Upper half of a hinged wafer case. Datum: wafer axis; z = 0 at the rims, positive towards the base; x away from the hinge. Sizes in mm.

- Outline: radius 160; front lobes 100 wide to radius 180 at ±44°; rear corners (−92.5, ±157.4), (−160.5, ±118). The base's deck, 3.5 high, lies 2.5 inside it.
- The 300 wafer's face is at z = 0.725. Press it 1 further down, touching only its outer 3.
- Base cradles, 20 wide over each pair, take 4 diameter bars at x = −168, y = ±95.5, z = 0.
- Base latch windows at ±72°: 12.5 wide, 3.7 deep, outer edge at radius 165.8, in 2 thick tabs; sills raked 23°. Release below 10 N, hold 37 N each.
- A coil head seats inside at z = −10, with four 4.8 spigots at radius 17.6 (45°, 135°...) and leads at x = 6 and 8. Its module bears outside at z = −12.
- See-through; 2,000 yearly.

Clear polycarbonate suits both the view and the spring catches, and injection moulding forms the shell, hinge bars and catches in one piece.

Four hold-downs carry 1.2 mm ribs at radius 148 to 149.2, inside the permitted edge zone. They reach z = 1.725, which gives the 1 mm press. Their tips are rounded.

A catch on a rigid root would need about 15 N to bend its barb 1 mm, so the arm, 2.1 mm thick at its root, stands on a knee that gives too. I estimate 7 N. At 37 N the 2.6 mm knee sees about 27 MPa. The barb is raked 23° to draw in under load, and lies outside the knee so the tool can pull straight.

Cheeks leave one hinge bar 0.2 mm of end play at each side and the other 0.8 mm: one locates, one floats. The roof is 2 mm thick, with 5.2 mm holes for the spigots and a 20 mm opening for the leads.

The model, in build123d:

```python
"""Lid."""

from math import cos, radians, sin, tan
from build123d import *

WALL, RIB, DRAFT, BLEND, ROOT = 2, 1.2, 2, 1, 0.5
RIM_R, LOBE_R, BACK_X, LOBE_CORNER, LOBE_ROOT = 160, 180, -160.5, 14, 4.5
FRONT_ANGLE, FRONT_W, REAR_ANGLE, REAR_W = 44, 100, 137, 104
BACK_HALF, REAR_TIP = 118, 175
HINGE_X, HINGE_Y, BAR_D, BAR_L, CHEEK_T, CHEEK_R = -168, 95.5, 4, 20, 3, 3.5
PLAY, TAPER, LAND = 0.2, 0.2, 0.5  # running clearance; draft over a snap arm's length; a third of the flat on its barb
RIB_DRAFT, SHUT_OFF = 0.6, 3  # draft on ribs and pins, and where steel closes on steel
LATCH_ANGLE, LATCH_R, LATCH_W = 72, 165.6, 10.5  # LATCH_R: to the arm's outer face
LATCH_T = (1.7, 2.1)
LATCH_BITE = 1
LATCH_TIP = 5.3
KNEE_Z, KNEE_T, RAMP, RAKE, LIFT = -15, 2.6, 42, 23, 0.3  # a pull draws the raked barb further in
WAFER_T = 0.775
SEAT_Z, SQUEEZE = -1.5, 1  # SEAT_Z alone counts positive towards the lid; the wafer lies there on the base's cushions, and the shut lid presses it in
WEB_T = 1.5
END_PLAYS = (PLAY, 0.8)  # one hinge locates the lid, the other floats
SHOULDER_Z, ROOF_Z, CHANNEL_Z = -4, -10, -15
CONE_R, CONE_STEP = (123, 155), 2.5
HOLD_R, HOLD_INSET, HOLD_SIDES = 140, 8, ((-19, 19), (-24, 43))
KEEPER_R = 148
CHANNEL_R, CHANNEL_GAP = (79, 90.5), 27
KEYS = ((0, 109, 21, 16), (134, 102.5, 12, 27), (-134, 102.5, 12, 27))  # angle, radius, length, width
OPENING_D = 20
BOSS_R = 17.6
BOSS_D = 4.8
KEEPER_Z = SQUEEZE - SEAT_Z - WAFER_T
LOBES = (FRONT_ANGLE, REAR_ANGLE)


def polar(r, angle, aside=0):
    a = radians(angle)
    return r * cos(a) - aside * sin(a), r * sin(a) + aside * cos(a)


def grown(plan, by):
    """The faces of a plan, wider by so much all round."""
    return [Face(f.outer_wire().offset_2d(by)) if by else f for f in plan.faces()]


def drafted(plan, z0, z1, grow=0, blend=0, draft=DRAFT, mode=Mode.ADD):
    """Extrudes a plan from z0 to z1 with draft, and rounds the far edge."""
    solids = []
    for face in grown(plan, grow):
        solid = Solid.extrude(face, (0, 0, abs(z1 - z0)))
        solid = solid.draft(solid.faces().filter_by(Plane.XY, reverse=True), Plane.XY, draft)
        solid = solid.fillet(blend, solid.faces().sort_by(Axis.Z)[-1].edges()) if blend else solid
        solids.append(Pos(Z=z0) * (solid if z1 > z0 else solid.mirror(Plane.XY)))
    add(solids, mode=mode)


def tapered(section, width, widest, draft=SHUT_OFF):
    """A section in the XZ plane, so wide at z = 0, with draft on its sides both ways from the level `widest`."""
    slope = tan(radians(draft))
    side = [(width / 2 + slope * (abs(widest) - abs(rise)), widest + rise) for rise in (-25, 0, 25)]
    with BuildPart(mode=Mode.PRIVATE) as body:
        with BuildSketch(Plane.YZ):
            Polygon(*side, *[(-y, z) for y, z in reversed(side)], align=None)
        extrude(amount=LOBE_R, both=True)
        extrude(section, width, both=True, mode=Mode.INTERSECT)
    return body.part


def upright(points):
    """A face through (x, z) points."""
    return Face(Wire.make_polygon([(x, 0, z) for x, z in points]))


def blend_last(z, radius):
    """Rounds the edges that the last feature left at level z."""
    fillet(edges(Select.LAST).filter_by_position(Axis.Z, z - 0.01, z + 0.01), radius)


def emboss(plan, z0, z1, mouth=WALL):
    """Sinks a hollow from the face at z0 to z1, with an even wall behind it."""
    wall = WALL if z1 > z0 else -WALL
    drafted(plan, z0 + wall, z1 + wall, WALL, ROOT + WALL)
    blend_last(z0 + wall, ROOT)
    drafted(plan, z0, z1, blend=BLEND, mode=Mode.SUBTRACT)
    blend_last(z0, mouth)


def revolved(points, mode=Mode.ADD):
    """Revolves a section of (r, z) points about the axis."""
    revolve(upright(points), Axis.Z, mode=mode)


def lanes(sides):
    """A strip along each of the four lobes, between two offsets from its middle line."""
    with BuildSketch(mode=Mode.PRIVATE) as plan:
        for angle, (right, left) in zip(LOBES, sides):
            with Locations(*[Rot(Z=s * angle) * Pos(RIM_R, s * (right + left) / 2) for s in (1, -1)]):
                Rectangle(RIM_R, left - right)
    return plan.sketch


def outline(rounded=True):
    """The lid's rim: a circle with two front lobes, two rear lobes and a straight back."""
    with BuildSketch(mode=Mode.PRIVATE) as plan:
        with Locations(Rot(Z=FRONT_ANGLE), Rot(Z=-FRONT_ANGLE)):
            Rectangle(2 * LOBE_R, FRONT_W, align=(Align.MIN, Align.CENTER))
        Circle(LOBE_R, mode=Mode.INTERSECT)
        rear = [polar(0, REAR_ANGLE, -REAR_W / 2), polar(REAR_TIP, REAR_ANGLE, -REAR_W / 2), (BACK_X, BACK_HALF)]
        Polygon(*rear, *[(x, -y) for x, y in reversed(rear)], align=None)
        with Locations(Rot(Z=180)):
            Circle(RIM_R)
        if rounded:
            fillet(plan.vertices().sort_by_distance((0, 0, 0))[6:], LOBE_CORNER)
            fillet(plan.vertices().sort_by_distance((0, 0, 0))[:6], LOBE_ROOT)
    return plan.sketch


def lobe_fields(sides, inner_r, inset):
    """A field on each lobe, from a circle out to near the rim."""
    with BuildSketch(mode=Mode.PRIVATE) as plan:
        add(lanes(sides))
        add(grown(outline(rounded=False), -inset), mode=Mode.INTERSECT)
        Circle(inner_r, mode=Mode.SUBTRACT)
        fillet(plan.vertices(), 2)
    return plan.sketch


HINGES = [Pos(HINGE_X, s * HINGE_Y) for s in (1, -1)]
LATCHES = [Rot(Z=s * LATCH_ANGLE) for s in (1, -1)]
BOSSES = [polar(BOSS_R, 45 + 90 * k) for k in range(4)]
SILL_R = LATCH_R + PLAY
NOSE_R, NOSE_Z = SILL_R + LATCH_BITE, WALL + LIFT - (LATCH_BITE + PLAY) * tan(radians(RAKE))


def lid_form(inset):
    """The lid's outside (inset 0) or inside: flat over the lobes, a cone and a stepped shoulder between them."""
    roof, shoulder, step = ROOF_Z - WALL + inset, SHOULDER_Z - WALL + inset, CONE_R[1] - inset
    with BuildPart(mode=Mode.PRIVATE) as scallops:
        revolved([(CONE_R[0], roof), (step, shoulder - CONE_STEP), (step + ROOT, shoulder), (2 * RIM_R, shoulder), (2 * RIM_R, roof)])
        drafted(lanes([(1 + inset - w / 2, w / 2 - inset - 1) for w in (FRONT_W, REAR_W)]), shoulder, roof, draft=8, mode=Mode.SUBTRACT)
    with BuildPart(mode=Mode.PRIVATE) as form:
        drafted(outline(), 0, roof, -inset, BLEND + WALL - inset)
        add(scallops.part, mode=Mode.SUBTRACT)
    return form.part


def hinge_bar(end_play):
    """A bar between two cheeks, and two webs that tie the skirt behind them to the hold-down."""
    skirt, length = BACK_X - HINGE_X + WALL / 2, BAR_L + 2 * end_play + CHEEK_T
    with BuildSketch(Plane.XZ, mode=Mode.PRIVATE) as section:
        Polygon((skirt, 0), (0, 0), polar(CHEEK_R, -135), (skirt, ROOF_Z), align=None)
        Circle(CHEEK_R)
    cheek = tapered(section.sketch, CHEEK_T, 0, 1)
    hold = skirt + HOLD_INSET
    web = tapered(upright([(skirt, SHOULDER_Z), (skirt, ROOF_Z), (hold - WALL, ROOF_Z), (hold, SHOULDER_Z)]), WEB_T, ROOF_Z, RIB_DRAFT)
    with BuildPart(mode=Mode.PRIVATE) as knuckle:
        Cylinder(BAR_D / 2, length, rotation=(90, 0, 0))
        with GridLocations(0, length, 1, 2):
            add(cheek)
        with GridLocations(0, BAR_L + CHEEK_T, 1, 2):
            add(web)
    return knuckle.part


def catch():
    """A springy arm on a knee that gives too, with a ramped and raked barb that snaps under the base's tab."""
    leg, root, inner = RIM_R + TAPER, KNEE_Z + KNEE_T, LATCH_R - LATCH_T[0]
    land = NOSE_Z + 3 * LAND
    with BuildSketch(Plane.XZ, mode=Mode.PRIVATE) as section:
        Polygon((RIM_R - 1, 0), (RIM_R - 1, SHOULDER_Z - 1), (leg - KNEE_T - TAPER, SHOULDER_Z - 1), (leg - KNEE_T, KNEE_Z), (LATCH_R - TAPER, KNEE_Z),
                (LATCH_R, WALL + LIFT), (NOSE_R, NOSE_Z), (NOSE_R, land), (NOSE_R - (LATCH_TIP - land) * tan(radians(RAMP)), LATCH_TIP), (inner + 0.1, LATCH_TIP),
                (inner, 0), (LATCH_R - TAPER - LATCH_T[1], root), (leg, root), (RIM_R + 0.05, 0), align=None)
        fillet([v for v in section.vertices() if v.Y < root + 0.1], BLEND)
    return tapered(section.sketch, LATCH_W, 0)


holds = lobe_fields(HOLD_SIDES, HOLD_R, HOLD_INSET)
hook, knuckles = catch(), [at * hinge_bar(play) for at, play in zip(HINGES, END_PLAYS)]
with BuildPart() as lid:
    add(lid_form(0))
    add(lid_form(WALL), mode=Mode.SUBTRACT)
    # four hold-downs, each with a rounded keeper rib that presses the wafer's edge onto the cushions
    emboss(holds, ROOF_Z - WALL, SHOULDER_Z - WALL)
    with BuildSketch(mode=Mode.PRIVATE) as keepers:
        add(grown(holds, -1.5))
        Circle(KEEPER_R + RIB, mode=Mode.INTERSECT)
        Circle(KEEPER_R, mode=Mode.SUBTRACT)
        fillet(keepers.vertices(), ROOT)
    drafted(keepers.sketch, SHOULDER_Z, KEEPER_Z, blend=0.4, draft=RIB_DRAFT)
    # ring channel and three keys
    with BuildSketch(mode=Mode.PRIVATE) as channel:
        Circle(CHANNEL_R[1])
        Circle(CHANNEL_R[0], mode=Mode.SUBTRACT)
        Rectangle(RIM_R, CHANNEL_GAP, align=(Align.MIN, Align.CENTER), mode=Mode.SUBTRACT)
        for angle, r, length, width in KEYS:
            with Locations(Rot(Z=angle) * Pos(r, 0)):
                Rectangle(length, width)
        fillet(channel.vertices(), 2)
    emboss(channel.sketch, ROOF_Z, CHANNEL_Z)
    # openings for the coil's leads and the holder's bosses
    with Locations((0, 0, ROOF_Z)):
        Hole(OPENING_D / 2, WALL)
        with Locations(*BOSSES):
            Hole(BOSS_D / 2 + PLAY, WALL)
    # ramped catches and hinge bars
    with Locations(*LATCHES):
        add(hook)
    add(knuckles)

result = lid.part
```
